We convey pallets on two roller chains, ISO 606 12B-1, at 10 m/min. Between the sprockets each chain needs a track to run on. Please design it.

The track lies on a steel rail 60 mm wide. Rail and end beams form one flat surface, 1110 mm long; only the middle 970 mm, the rail itself, can be tapped. Right at both ends of this surface stand welded steel plates, 16 mm higher than it. They come as near as 15 mm to the chain's middle at one end, and 24 mm at the other. Taking that surface as zero, the undersides of the chain's rollers must run at 9.8 mm. The rollers are 12.07 mm in diameter, with 11.68 mm between the inner plates, and the plates are 16.1 mm high. The outer plates are 19.3 mm across.

A 500 kg stack rests on both chains together. The hall is full of wood dust, so we don't want to oil the track. It will wear and must come off from above. Both travel directions are used. Twenty pieces a year.

The chain should rest on its rollers and not on its plates, which hang 2 mm lower. So the track has a central ridge, 11 mm wide and 2.8 mm high, on a base 50 mm wide and 7 mm thick. The ridge fits between the inner plates with 0.3 mm each side, and the plates clear the base by 0.8 mm.

HDPE slides on steel without oil. The load is small: 2,453 N on one chain, spread over about 58 rollers, is 42 N each.

Twenty pieces don't justify an extrusion die, so they are routed from plate, all from above. Both ends slope at 30° down to 5 mm, to take on a sagging chain from either direction.

The track is 1100 mm long, which leaves 5 mm free at each end. At 1110 mm it would fill the whole distance between the welded plates, with no gap, and in a frame that is welded slightly short it wouldn't go in.

Six countersunk M5 screws hold it, from −450 to +450 mm, within the rail. They sit alternately 16 mm left and right of the middle, with their heads sunk outside the chain plates.

The part in OpenSCAD (millimetres):

```openscad
// Chain guide.

$fn = 96;

TUBE = 70;
POST_X = 520;
OUTER_X = POST_X + TUBE / 2;
GUIDE_END_X = OUTER_X - 5;  // leaves a gap to the welded plates
GUIDE_W = 50;
GUIDE_T = 7;
RIDGE_W = 11;  // the chain's rollers run on the ridge
RIDGE_H = 2.8;
GUIDE_END_H = 5;  // height and angle of the ramps that take the chain on
GUIDE_LEAD = 30;
GUIDE_SCREWS = [for (k = [0:5]) [180 * k - 450, 16 * pow(-1, k)]];
CLEAR = 5.5;  // M5
SUNK_HEAD = 11.2;  // ISO 10642 M5
eps = 0.1;

module bar(width, height) {
    translate([-GUIDE_END_X, -width / 2, 0])
        cube([2 * GUIDE_END_X, width, height]);
}

module ramp() {
    rise = GUIDE_T + RIDGE_H - GUIDE_END_H;
    rotate([90, 0, 0])
        linear_extrude(GUIDE_W + 2 * eps, center = true)
            polygon([
                [GUIDE_END_X + eps, GUIDE_END_H - eps * tan(GUIDE_LEAD)],
                [GUIDE_END_X + eps, GUIDE_END_H + rise + eps],
                [GUIDE_END_X - (rise + eps) / tan(GUIDE_LEAD), GUIDE_END_H + rise + eps]
            ]);
}

// 90 degree countersink, with its head at z = 0
module countersunk_hole() {
    sink = (SUNK_HEAD - CLEAR) / 2;
    rotate_extrude()
        polygon([
            [0, -GUIDE_T - eps],
            [CLEAR / 2, -GUIDE_T - eps],
            [CLEAR / 2, -sink],
            [SUNK_HEAD / 2 + eps, eps],
            [0, eps]
        ]);
}

difference() {
    union() {
        bar(GUIDE_W, GUIDE_T);
        bar(RIDGE_W, GUIDE_T + RIDGE_H);
    }
    ramp();
    mirror([1, 0, 0]) ramp();
    for (p = GUIDE_SCREWS)
        translate([p[0], p[1], GUIDE_T]) countersunk_hole();
}
```
